Datum: the top end of a push rod, cap raised.
- Job: the touch plate of a spring-loaded gripper. A falling object pushes it down, and it pushes the gripper's root collar.
- Rod: 5.95 mm across, M3 thread in its end. An actuator can also pull the cap down by it, with up to 40 N.
- A fixed 9 mm nose surrounds the rod and ends 19 mm below the datum. The cap must land on it after 17 mm of travel, so that the rod is spared.
- Collar: slides on the nose, 12.5 mm outside, 9.3 mm bore. Its top lies 10 mm below the datum when raised, and the cap is its upper stop.
- Film edges stand round the axis out to 23 mm, up to 3.3 mm below the datum. They sink with the collar, and tip up by as much as 0.6 mm against it; don't touch them.
- Target for objects: at least 40 mm across, with no proud screw.
- Typical blow: 0.1 kg from 20 mm. A weak spring lifts the cap, so keep it light.
- Five a year.

The 17 mm stop fixes the first height. The nose ends 19 mm below the rod's end, so the landing face must lie 2 mm below it. The rod therefore enters a socket 2 mm deep, which also centres the cap.

I make the disc 50 mm across and 6 mm thick, in powder-printed nylon: about 12 g, light enough for the weak spring. Its underside lies 1.3 mm over the film edges at rest, and still clears them by 0.7 mm when they tip up on the sinking collar. Over the rod 4 mm remain, enough to sink an M3 countersunk head flush. The actuator's 40 N hang on that head, and press the nylon under it with less than 3 MPa, which it bears easily.

A boss reaches 8 mm down to meet the collar. It has the collar's outside diameter of 12.5 mm, so the two push end to end. Its 9.4 mm bore passes over the nose, which then lands on the cap's underside, round the socket. The blow ends there, not in the rod's thread. Chamfers at the boss's bore and the socket help the cap to find nose and rod.

CAD program (build123d, mm):

```python
"""Cap. What lands on it pushes the root collar down, and then bears on the fixed nose. Its origin is the middle of its underside, 2 mm below the rod's end."""

import math
from build123d import *

UP = (Align.CENTER, Align.CENTER, Align.MIN)
DOWN = (Align.CENTER, Align.CENTER, Align.MAX)
CUT = Mode.SUBTRACT
M3_CLEAR = 3.4
M3_SINK = 6.8
LEAD_IN = 0.4
ROD_SOCKET = 6.2
ROD_SEAT = 2
CAP_D = 50
CAP_T = 6
CAP_Z = 46.5
CAP_BORE = 9.4
ARC_IN = 93
ARC_OUT = 118
ARC_X = 80.5
ROOT_ANGLE = -38.5
ARC_MID = (ARC_IN + ARC_OUT) / 2
PIVOT_ARC = 2.6
COLLAR_D = 12.5
COLLAR_NECK = 6


def on_arc(angle, radius):
    """A point on the gripper's curved film, so many degrees along it from its root. X is the distance from the axis, Z the height over the gripper's deck, as in CAP_Z."""
    a = math.radians(ROOT_ANGLE + angle)
    return Vector(ARC_X + radius * math.sin(a), 0, ARC_OUT - radius * math.cos(a))


PIVOT = on_arc(PIVOT_ARC, ARC_MID)


def circles(part, d):
    return part.edges().filter_by(GeomType.CIRCLE).filter_by(lambda edge: abs(2 * edge.radius - d) < 0.001)


boss = CAP_Z - PIVOT.Z - COLLAR_NECK
with BuildPart() as part:
    Cylinder(CAP_D / 2, CAP_T, align=UP)
    chamfer(part.edges().filter_by(GeomType.CIRCLE), LEAD_IN)
    Cylinder(COLLAR_D / 2, boss, align=DOWN)  # passes over the nose, and is the collar's upper stop
    Cylinder(CAP_BORE / 2, boss, align=DOWN, mode=CUT)
    Cylinder(ROD_SOCKET / 2, ROD_SEAT, align=UP, mode=CUT)
    chamfer([circles(part, d).sort_by(Axis.Z)[0] for d in (CAP_BORE, ROD_SOCKET)], LEAD_IN)
    with Locations((0, 0, CAP_T)):
        CounterSinkHole(M3_CLEAR / 2, M3_SINK / 2, CAP_T, 90)

result = part.part
```
